Job: hang a suction-cup plate under a robot's wrist, so that the load comes back beneath the middle of the arm.

Datum: 31 mm straight below the wrist axis, x forward, y along the axis, z up.

- Wrist plate: its inner face is at y = −37.5, with clearance holes for two M3 screws at x = ±7.5, z = 9.5. The screws enter from outside, and a hex key must be the only tool needed to undo them.
- Cup plate: lies under z = 0, four M3 holes at (±7, −26) and (±7, −3).
- A 20 mm pulley hub turns on the wrist axis right up to the wrist plate.
- Load: 0.6 kg near y = 1, and an upward push of 120 N there if the arm is driven into the bench.
- Quantity: 300 a year.

The load sits nearly 40 mm from the plate that holds it, so the piece is a simple angle with a long foot. The bench push decides the thickness. At the wall's two screws, 120 N acts at 37 mm on 20 mm of remaining width. In 3 mm sheet that is 148 MPa, about three quarters of the yield of 5052-H32.

Three millimetres also gives the two wrist screws six turns of M3 thread in the wall, so there are no nuts to hold with a second tool.

The wall is 17 mm high. The pulley hub comes down to z = 21, so it clears by 4 mm. The foot is 26 mm wide and stops at y = 2, just past the last bolts.

It is laser-cut and folded once. The wall's holes lie 2 mm from the bend, so they are drilled and tapped afterwards.

The model, in CadQuery:

```python
"""Tool bracket. Foot on z = 0 over the cup carrier; the wall rises behind the wrist plate."""

import cadquery as cq


def both_sides(points):
    """The points and their mirror images across the y axis."""
    return [*points, *[(-x, *rest) for x, *rest in reversed(points)]]


CLEAR = {2: 2.4, 3: 3.4, 4: 4.5, 5: 5.5}
HUB_REACH = 10
WRIST_PULLEY_SET = 4.5
WRIST_PULLEY_H = 15
PLATE_T = 3
TURRET_NEAR = 17
UPPER_FAR = TURRET_NEAR + HUB_REACH
FORE_T = 2
FORE_NEAR = UPPER_FAR + PLATE_T - HUB_REACH - FORE_T
WRIST_PLATE_Z = FORE_NEAR + WRIST_PULLEY_SET + WRIST_PULLEY_H
TOOL_SCREWS = both_sides([(7.5, -21.5)])
TOOL_DROP = 31
TOOL_BOLTS = both_sides([(7, -26), (7, -3)])  # on the carrier: x forward, y to the far side

root = 2 * PLATE_T - WRIST_PLATE_Z
back = -WRIST_PLATE_Z
top = 2 * PLATE_T + 11

# Foot, bend and wall in one side profile; the inside radius is PLATE_T
part = (
    cq.Workplane("YZ")
    .moveTo(2, 0)
    .lineTo(root, 0)
    .tangentArcPoint((back, 2 * PLATE_T), relative=False)
    .lineTo(back, top)
    .lineTo(back + PLATE_T, top)
    .lineTo(back + PLATE_T, 2 * PLATE_T)
    .tangentArcPoint((root, PLATE_T), relative=False)
    .lineTo(2, PLATE_T)
    .close()
    .extrude(13, both=True)
    .edges("|Z and >Y")
    .fillet(3)
    .edges("|Y and >Z")
    .fillet(1.5)
)

bolt_holes = (
    cq.Workplane("XY")
    .pushPoints(TOOL_BOLTS)
    .circle(CLEAR[3] / 2)
    .extrude(PLATE_T)
)
screw_holes = (
    cq.Workplane("XZ", origin=(0, back + PLATE_T, 0))
    .pushPoints([(x, y + TOOL_DROP) for x, y in TOOL_SCREWS])
    .circle(3 / 2)
    .extrude(PLATE_T)
)

result = part.cut(bolt_holes).cut(screw_holes)
```
